Design the storage shelf that sits between the four legs of a parts washer. It also ties the legs together, and a 250 mm pail stands on it under the drain.

Heights are from the workshop floor. The legs are angles, 75 mm wide and 1.21 mm thick, at the corners of a 668 x 436 mm rectangle measured over their outsides; 665.6 x 433.6 mm is left between their inner faces. Each leg face has one 7 mm hole for an M6 screw, 264 mm up and 43 mm from the leg's outer corner. The drain ends at 583 mm, so the shelf's top must stay below 330 mm.

It carries 250 N, spread out. Expect spilled degreaser and rolling cans. Yearly need: 8,000.

A shelf that ties the legs needs upright faces against them, so I draw a shallow pan from 0.91 mm DC01 and use it upside down. Its outside is 665.6 x 433.6 mm, which fills the space between the legs, and its 23 mm skirt takes the eight screws. The holes are pierced from the side after drawing, 12 mm below the top. That puts the top at 276 mm and leaves 307 mm under the drain.

The corners have a 22 mm radius, which the draw needs. The panel is sunk 3 mm inside a 13 mm border. The step stiffens the sheet, checks a rolling can and holds a small spill.

The screws see only 250 / 8, or 31 N each. The flat panel is the soft part: it will dish under the full load, and I would measure by how much before adding ribs.

The model, in FreeCAD:

```python
"""Lower shelf, drawn upside down: z = 0 is the top of its border, 276 mm above the floor, and z runs down the skirt."""

import math

import FreeCAD as App
import Part
from FreeCAD import Vector

THIN = 0.91
MID = 1.21
STAND_L = 668
STAND_W = 436
BOLT_HOLE = 7
SHELF_BOLT = 43
SHELF_BOLT_Z = 264
SHELF_L, SHELF_W, SHELF_R = STAND_L - 2 * MID, STAND_W - 2 * MID, 22
SHELF_Z, SHELF_SKIRT, SHELF_BORDER, SHELF_SINK = 276, 23, 13, 3
SHELF = [(-SHELF_R, SHELF_SINK), (-SHELF_BORDER - 2 * SHELF_SINK, SHELF_SINK), (-SHELF_BORDER, 0), (0, 0),
         (0, SHELF_SKIRT)], THIN, (3, 3, 3)

ORIGIN = Vector(0, 0, 0)
UP = Vector(0, 0, 1)


def faces_of(points, t, radii):
    """Both faces of a sheet section, as corners (u, v, radius)."""
    ways = [(Vector(*b) - Vector(*a)).normalize() for a, b in zip(points, points[1:])]
    near, far = [], []
    for p, a, b, r in zip(points, ways[:1] + ways, ways + ways[-1:], (0, *radii, 0)):
        across = UP.cross(a + b) * (t / (1 + a.dot(b)))
        turn = a.cross(b).z
        near.append((*p, r + t * (turn > 0)))
        far.append((p[0] + across.x, p[1] + across.y, r + t * (turn < 0)))
    return near, far


def outline(corners):
    """A face in the XZ plane, with its corners rounded."""
    points = [Vector(u, 0, v) for u, v, r in corners]
    bends = []
    for i, (u, v, r) in enumerate(corners):
        p = points[i]
        a = (points[i - 1] - p).normalize()
        b = (points[(i + 1) % len(points)] - p).normalize()
        half = a.getAngle(b) / 2
        reach = r / math.tan(half)
        middle = p + (a + b).normalize() * (r / math.sin(half) - r)
        bends.append((p + a * reach, middle, p + b * reach, r))
    edges = []
    for i, (start, middle, end, r) in enumerate(bends):
        if r > 0:
            edges.append(Part.Arc(start, middle, end).toShape())
        edges.append(Part.LineSegment(end, bends[(i + 1) % len(bends)][0]).toShape())
    return Part.Face(Part.Wire(edges))


def profile(section):
    near, far = faces_of(*section)
    return outline(near + far[::-1])


def pan(length, width, corner, wall):
    """A drawn shape: the wall's profile runs round a rounded rectangle and closes on a flat floor."""
    x, y = length / 2 - corner, width / 2 - corner
    inner = min(wall.Edges, key=lambda e: e.CenterOfMass.x)
    low, high = sorted(v.Z for v in inner.Vertexes)
    floor = Part.makeBox(2 * x, 2 * y, high - low, Vector(-x, -y, low))
    bend = wall.translated(Vector(corner, 0, 0)).revolve(ORIGIN, UP, 90)
    parts = []
    for angle, reach, half, pivot in (
        (0, length / 2, y, Vector(x, y, 0)),
        (90, width / 2, x, Vector(-x, y, 0)),
        (180, length / 2, y, Vector(-x, -y, 0)),
        (270, width / 2, x, Vector(x, -y, 0)),
    ):
        side = wall.translated(Vector(reach, -half, 0)).extrude(Vector(0, 2 * half, 0))
        parts.append(side.rotated(ORIGIN, UP, angle))
        parts.append(bend.rotated(ORIGIN, UP, angle).translated(pivot))
    return floor.multiFuse(parts).removeSplitter()


shelf = pan(SHELF_L, SHELF_W, SHELF_R, profile(SHELF))
bolt_z = SHELF_Z - SHELF_BOLT_Z
holes = []
for side in (-1, 1):
    x = side * (STAND_L / 2 - SHELF_BOLT)
    y = side * (STAND_W / 2 - SHELF_BOLT)
    holes.append(Part.makeCylinder(BOLT_HOLE / 2, 2 * STAND_L, Vector(x, -STAND_L, bolt_z), Vector(0, 1, 0)))
    holes.append(Part.makeCylinder(BOLT_HOLE / 2, 2 * STAND_L, Vector(-STAND_L, y, bolt_z), Vector(1, 0, 0)))

result = shelf.cut(holes)
Part.show(result)
```
